Our robot wears puffed sleeves, pink, round at the top and gathered below. Each covers the upper end of a hollow nylon arm and turns with it.

Datum is the point where the arm's centre line crosses the horizontal shoulder axis. The arm is round, 68 mm in diameter, and comes up from below; its top rim ends 37 mm above the datum and should be steadied by the sleeve. On the torso's side, a shaft with a 46 mm flange enters along the shoulder axis to reach the arm, and a collar with a 49.8 mm tube needs a seat round it. The torso's skin is 55 mm from the datum on that side.

Visitors will grab the sleeve, so no sharp edges. It stays on the arm for good. The same part must serve left and right. 240 a year.

The sleeve is wider than its own mouth, so it can't be drawn off a solid former. Rotational moulding makes it as a closed hollow body with no core, and 240 a year suits its simple mould. PA6 matches the arm and takes the same adhesive.

The body is a turned shape, 102 mm high and 108 mm across, which leaves 1 mm to the torso. Being round, it fits either side when turned about. The wall is 3 mm, and the lower edge is rounded to 6 mm for hands.

Two openings are cut with hole saws after moulding. The mouth is 69 mm, half a millimetre clear of the arm all round, and adhesive fills that gap. The side opening is 50 mm: it passes the 46 mm flange and seats the collar's tube with a 0.1 mm glue line.

Inside, the dome narrows to just over 70 mm at the height of the arm's top rim. That leaves a little over 1 mm round the rim, which adhesive fills too. Once it has set, the arm is held at two levels and can't rock in the sleeve.

CAD program (build123d, mm):

```python
"""Shoulder cap."""

from functools import cache
from build123d import *

CAP = [(46, -49), (53, -22), (54, 0), (47, 27), (27, 47), (0, 53)]  # radius, height
CAP_WALL, CAP_EDGE_R, CAP_PASS_D, CAP_MOUTH_D = 3, 6, 50, 69  # polyurethane adhesive fills the gap at the mouth and at the arm's rim


@cache
def cap_body(by=0.0):
    with BuildPart() as body:
        with BuildSketch(Plane.XZ) as profile:
            with BuildLine():
                side = Edge.make_spline([Vector(p) for p in CAP], [Vector(0.3, 1), Vector(-1, 0)])
                marks = [side.position_at(k / 12) + Vector(side.tangent_at(k / 12).Y, -side.tangent_at(k / 12).X) * by for k in range(13)]
                marks[0], marks[-1] = Vector(CAP[0][0] + 0.75 * by, CAP[0][1] - by), Vector(0, CAP[-1][1] + by)
                Spline(marks, tangents=[side.tangent_at(0), (-1, 0)])
                Polyline(marks[-1], (0, marks[0].Y), marks[0])
            make_face()
            fillet(profile.vertices().sort_by(Axis.X)[-1], CAP_EDGE_R + by)
        revolve(axis=Axis.Z)
    return body.part


outer, room = cap_body(), cap_body(-CAP_WALL)
with BuildPart() as cap:
    add(outer)
    add(room, mode=Mode.SUBTRACT)
    with Locations((0, 0, CAP[0][1])):
        Cylinder(CAP_MOUTH_D / 2, 12, mode=Mode.SUBTRACT)
    with Locations(Plane.YZ.offset(-50)):
        Cylinder(CAP_PASS_D / 2, 30, mode=Mode.SUBTRACT)

result = cap.part
```
